Two flat rods, each 0.8 thick, swing the left legs of a small walking horse, and this part drives both from one 3 mm shaft. The shaft has a flat; take its direction as 0°, counting anticlockwise from outside, and the face of the belt wheel behind as height 0. The hind rod needs a throw of 4 at 131°, with its middle at height 4.0; its eye has a 13 mm bore. The fore rod needs a throw of 6 at 115°, with its middle at 5.0, and runs on a loose sleeve 3 across and 2.3 long. The torso leaves a radius of 18 and a height of 8. Torque reaches 85 mN m at 32 rpm, indoors and without oil. 500 a year.

The two throws lie only 2.4 mm apart, so two 3 mm pins would overlap. I make the hind one an eccentric, 12.9 across for the 13 mm eye, and put the fore rod's sleeve inside its outline.

The body is a 16 mm disc, 3.5 thick, centred on the hind throw, with the eccentric standing 1 mm above it. The disc's rim stops the 0.8 rod from sliding inward. The fore sleeve sits 1.2 deep in a 3.1 seat with an M2 thread below, so a small screw holds it and it can't tip.

An M2 set screw in the disc's side presses on the shaft's flat and fixes the angle. There are about 3.3 mm of thread, enough in brass. C360 brass mills cleanly and runs dry against steel rods. Both throws are milled from one side, so the angle between them doesn't depend on reclamping.

The model, in OpenSCAD:

```openscad
// Left body crank.

$fn = 96;

SHAFT_D = 3;
SHAFT_PLAY = 0.03;
SHAFT_FLAT_AT = 54;  // the flat's direction in the horse, from straight down toward the tail; here it is +x, the brief's 0°
CRANK_ANGLE = -9;  // of the crank on a second shaft below, which leads the hooves; counted from straight down too
SLEEVE_D = 3;
ECCENTRIC_D = 13;
ECCENTRIC_T = 1;
BODY_CRANK_D = 16;
BODY_CRANK_T = 3.5;
BODY_CRANK_FLAT = 4.8;
SLEEVE_SUNK = 1.2;
BODY_CRANK_BORE = SHAFT_D + SHAFT_PLAY;
THROW_FORE = 6;
THROW_HIND = 4;
LEAD_FORE = 178;  // of this part's throws over the crank below on the same side
LEAD_HIND = 194;
ROD_PLAY = 0.1;
GLUE = 0.1;  // play of the fore sleeve's seat

top = BODY_CRANK_T + ECCENTRIC_T;
eps = 0.01;

function polar(r, angle) = [r * sin(angle), -r * cos(angle)];

// A throw in its body crank, whose set screw lies along +x.
function throw_at(throw, lead) = polar(throw, 90 + CRANK_ANGLE + lead - SHAFT_FLAT_AT);

difference() {
    translate(throw_at(THROW_HIND, LEAD_HIND)) {
        cylinder(d = BODY_CRANK_D, h = BODY_CRANK_T);
        cylinder(d = ECCENTRIC_D - ROD_PLAY, h = top);
    }

    translate([BODY_CRANK_FLAT, -BODY_CRANK_D / 2, -eps])
        cube([BODY_CRANK_D, BODY_CRANK_D, BODY_CRANK_T + 2 * eps]);

    translate([0, 0, -eps])
        cylinder(d = BODY_CRANK_BORE, h = top + 2 * eps);

    translate(throw_at(THROW_FORE, LEAD_FORE)) {
        translate([0, 0, -eps])
            cylinder(r = 1, h = top + 2 * eps);  // M2
        translate([0, 0, top - SLEEVE_SUNK])
            cylinder(d = SLEEVE_D + GLUE, h = SLEEVE_SUNK + eps);
    }

    translate([0, 0, BODY_CRANK_T / 2])
        rotate([90, 0, 90])
            cylinder(r = 1, h = BODY_CRANK_D);  // M2
}
```
